- Joins fuselage, motor cone and all tail surfaces of a small UAV, and holds the inner bearings of their 2 mm rods.
- Datum: fuselage end face; x aft, y from the centreline, z from the aircraft's belly.
- Fuselage (x = 0) and cone (x = 20) share one outline: 50 mm wide, z = 3 to 25, corners 8.5 mm, with a deck 34 mm wide up to z = 31. The fuselage skin is 1 mm.
- M2 screws pass along x at y = ±12.3, z = 27.8. Two more enter the cone from inside at y = ±21, z = 13.2.
- Elevator axis: x = 17.5, z = 7.8. Rudder axes: same x, rising outward at 45° from y = 0, z = 10.7.
- Stabilizer tenons: x = 2.5 to 13, z = 5.8 to 9.8, in to y = ±16.5.
- Fin pins: 1.5 mm, upright, x = 4 and 11, y = ±18.8.
- Servo tray: its end, 30 mm wide, lies on the floor at z = 4.2, up to x = 10.
- Crank hubs, 4.4 mm thick, must wait on each axis while rods enter.
- Carries a 35 g motor and propeller through 15 g landings.
- Yearly: 200.

Four rods at three angles meet the fuselage, the cone and four fixed panels in 20 mm of length, so one printed PETG piece holds them all in line. It stands on its rear face.

The wall is 1.2 mm. Solid corner blocks up to z = 11 take the stabilizer tenons and give the elevator rods bearings about 8.6 mm long; two upper blocks hold the rudders' bearings. Printed bores come out rough and narrow, so these four are reamed to 2.05 mm. The fin pins get 1.75 mm holes, which print narrow and still leave room for glue.

Small cradles and cups with slanted flanks hold each crank hub in line with its bearing, so a rod can be pushed in blind. Two pilots, 3 mm long, enter the fuselage's lower corners and locate the ring. Lugs 2.6 mm thick carry the heads of the lower screws.

CAD program (build123d, mm):

```python
"""Tail ring. Here x runs aft from the aircraft's nose, so the fuselage's end face, the brief's x = 0, lies at x = 448."""

import functools
import math
from build123d import *

CUT = Mode.SUBTRACT
SIDES = (-1, 1)  # left, right
DOWN = (0, 0, -1)
AHEAD = (-1, 0, 0)
WALL = 1.0  # fuselage skin
FIT = 0.15  # a side, in glued and slid joints
GAP = 0.3  # beside the rudder cranks, along their hinge
M2_CLEAR = 2.3
BOX = (25, 0, 25, 5, 3.5, 3.5)
BOOM = (25, 3, 25, 8.5, 8.5, 8.5)
HALF, TOP = BOX[0], BOX[2]
BOOM_FLOOR = BOOM[1] + WALL
RING_X, RING_END, RING_WALL = 448, 468, 1.2
RING_PILOT_L = 3
CROWN_HALF, CROWN_TOP = 17, 31
CONE_SCREW_Y = 12.3
CONE_SCREW_Z = 27.8
LOW_SCREW_Y, LOW_SCREW_Z, LOW_LUG_T, LOW_LUG_R = 21, 13.2, 2.6, 2.2  # the cone's lower screws, from inside the ring
ROD_BEARING = 2.05
TAIL_X, STAB_Z, FIN_Z, FIN_ANGLE, FIN_SHIFT = 465.5, 7.8, 10.7, 45, 1.3
TAIL_T = 4
LUG_BACK = RING_END - TAIL_X
TENON_Y, TENON_FROM, TENON_TO = 16.5, 450.5, 461
FIN_PIN_XS = (452, 459)
FIN_PIN_Y = 18.8
FIN_PIN_BORE = 1.75  # prints narrow, and still leaves room for the glue
STAB = Pos(TAIL_X, 0, STAB_Z)
FIN = {side: Location((TAIL_X, 0, FIN_Z), (side * FIN_ANGLE, 0, 0)) * Pos(0, side * FIN_SHIFT, 0) for side in SIDES}
SOCKET_Y, SOCKET_TOP = 15.5, 11  # the ring's corner blocks for the stabilizer
FIN_BEARING = 15.5  # inner face of the ring's rudder bearing, along the hinge
CRANK_T = 2.4
CRANK_W = 4.4
CRANK_HUB_L = 5.4
RUDDER_CRANK_Y = FIN_BEARING - GAP


def block(x0, x1, y0, y1, z0, z1, mode=Mode.ADD):
    with Locations(((x0 + x1) / 2, (y0 + y1) / 2, (z0 + z1) / 2)):
        Box(abs(x1 - x0), abs(y1 - y0), abs(z1 - z0), mode=mode)


def peg(start, way, d, length, mode=Mode.ADD):
    with Locations(Plane(start, z_dir=way)):
        Cylinder(d / 2, length, align=(Align.CENTER, Align.CENTER, Align.MIN), mode=mode)


def bore(start, way, d, length, lead=0.0):
    """A hole from start, with a lead-in at its mouth."""
    peg(start, way, d, length, CUT)
    if lead:
        with Locations(Plane(start, z_dir=way)):
            Cone(d / 2 + lead, d / 2, lead, align=(Align.CENTER, Align.CENTER, Align.MIN), mode=CUT)


def outline(plane, points):
    with BuildSketch(plane) as sketch:
        with BuildLine():
            Polyline(*points, close=True)
        make_face()
    return sketch.sketch


def along_x(shape, length, mode=Mode.ADD):
    extrude(shape, amount=length, dir=(1, 0, 0), mode=mode)


def along_y(shape, length, mode=Mode.ADD):
    extrude(shape, amount=length, dir=(0, 1, 0), mode=mode)


def at_x(x):
    return Plane.YZ.offset(x)


def at_y(y):
    return Plane.XZ.offset(-y)


def hull(x, half, belly, top, low, across, high):
    """A fuselage section: flat belly and sides, round lower corners, elliptic upper ones."""
    corners = [((half - low, belly), (half, belly), (half, belly + low)), ((half, top - high), (half, top), (half - across, top)),
               ((across - half, top), (-half, top), (-half, top - high)), ((-half, belly + low), (-half, belly), (low - half, belly))]
    with BuildSketch(at_x(x)) as sketch:
        with BuildLine():
            for before, corner in zip(corners[-1:] + corners, corners):
                Line(before[2], corner[0])
                Bezier(*corner, weights=[1, math.sqrt(0.5), 1])
        make_face()
    return sketch.sketch


def inset(section, wall):
    half, belly, top, *radii = section
    return (half - wall, belly + wall, top - wall, *(r - wall for r in radii))


def spot(place, x=0.0, y=0.0, z=0.0):
    return (place * Pos(x, y, z)).position


def way_of(place, x=0, y=0, z=0):
    return spot(place, x, y, z) - spot(place)


def mirrored(part):
    with BuildPart() as other:
        mirror(part, about=Plane.XZ)
    return other.part


def fin_point(along, down):
    """(y, z) of a place along the right fin's hinge, and square to it toward the fin's underside."""
    point = spot(FIN[1], 0, along, -down)
    return point.Y, point.Z


def ring_bearings(side):
    """Outer mouth, direction and length of the elevator's and the rudder's bearing."""
    return [(spot(place, y=side * HALF), way_of(place, y=-side), HALF - inner) for place, inner in ((STAB, SOCKET_Y), (FIN[side], FIN_BEARING))]


@functools.cache
def ring_outside():
    with BuildPart() as ring:
        along_x(hull(RING_X, *BOOM), RING_END - RING_X)
        block(RING_X, RING_END, -CROWN_HALF, CROWN_HALF, TOP - 3, CROWN_TOP)
    return ring.part


def hub_room(y):
    """About a tail hinge: a crank's hub slides in from ahead, up to two flanks that line it up with the bearing."""
    r = CRANK_W / 2 + FIT
    flank = r * math.sqrt(2)
    return outline(at_y(y), [(-2 * r, -r), (flank - r, -r), (flank, 0), (flank - r, r), (-2 * r, r)])


def rudder_cup():
    """Hangs from the right rudder's bearing, and holds the crank while its rod goes in."""
    floor = RUDDER_CRANK_Y - CRANK_HUB_L - GAP
    with BuildPart() as cup:
        block(-1, LUG_BACK, floor - 1, RUDDER_CRANK_Y - CRANK_T - GAP, -3.2, 3.6)
        block(-1, LUG_BACK, floor, FIN_BEARING + 1, 2.6, 3.6)
        along_y(hub_room(floor), CRANK_HUB_L, CUT)
    return FIN[1] * cup.part


wall = RING_WALL
with BuildPart() as room:
    along_x(hull(RING_X, *inset(BOOM, wall)), RING_END - RING_X)
    block(RING_X, RING_END, -CROWN_HALF + wall, CROWN_HALF - wall, TOP - 3, CROWN_TOP - wall)
    for side in SIDES:
        block(RING_X, RING_END, side * SOCKET_Y, side * HALF, 0, SOCKET_TOP, CUT)
        corner = [(9.3, CROWN_TOP), fin_point(FIN_BEARING, -3.6), fin_point(FIN_BEARING, 2.5), fin_point(FIN_BEARING + 3, 2.8), (HALF, 21.2), (HALF, CROWN_TOP)]
        along_x(outline(at_x(RING_X), [(side * y, z) for y, z in corner]), RING_END - RING_X, CUT)  # rudder bearing
        block(RING_END - LOW_LUG_T, RING_END, side * (LOW_SCREW_Y - LOW_LUG_R), side * HALF, 0, LOW_SCREW_Z + LOW_LUG_R, CUT)
with BuildPart() as pilots:  # they enter the rear fuselage's lower corners
    along_x(hull(RING_X - RING_PILOT_L, *inset(BOOM, WALL + FIT)), RING_PILOT_L)
    block(RING_X - RING_PILOT_L, RING_X, -SOCKET_Y, SOCKET_Y, 0, TOP, CUT)
    block(RING_X - RING_PILOT_L, RING_X, -HALF, HALF, SOCKET_TOP, TOP, CUT)
with BuildPart() as cradles:  # hold the elevator crank while its rods go in
    for side in SIDES:
        block(-1, LUG_BACK, side * 8, side * 10, BOOM_FLOOR - STAB_Z, -1.4)
    along_y(hub_room(-SOCKET_Y), 2 * SOCKET_Y, CUT)
with BuildPart() as ring:
    add(ring_outside())
    add(room.part, mode=CUT)
    add([pilots.part, STAB * cradles.part, rudder_cup(), mirrored(rudder_cup())])
    for side in SIDES:
        block(TENON_FROM - FIT, TENON_TO + FIT, side * (TENON_Y - FIT), side * (HALF + 1), STAB_Z - TAIL_T / 2 - FIT, STAB_Z + TAIL_T / 2 + FIT, CUT)
        for mouth, way, length in ring_bearings(side):
            bore(mouth, way, ROD_BEARING, length)
        bore((RING_END, side * CONE_SCREW_Y, CONE_SCREW_Z), AHEAD, M2_CLEAR, RING_END - RING_X)
        bore((RING_END, side * LOW_SCREW_Y, LOW_SCREW_Z), AHEAD, M2_CLEAR, LOW_LUG_T)
        for x in FIN_PIN_XS:
            bore((x, side * FIN_PIN_Y, TOP), DOWN, FIN_PIN_BORE, 5)

result = ring.part
```
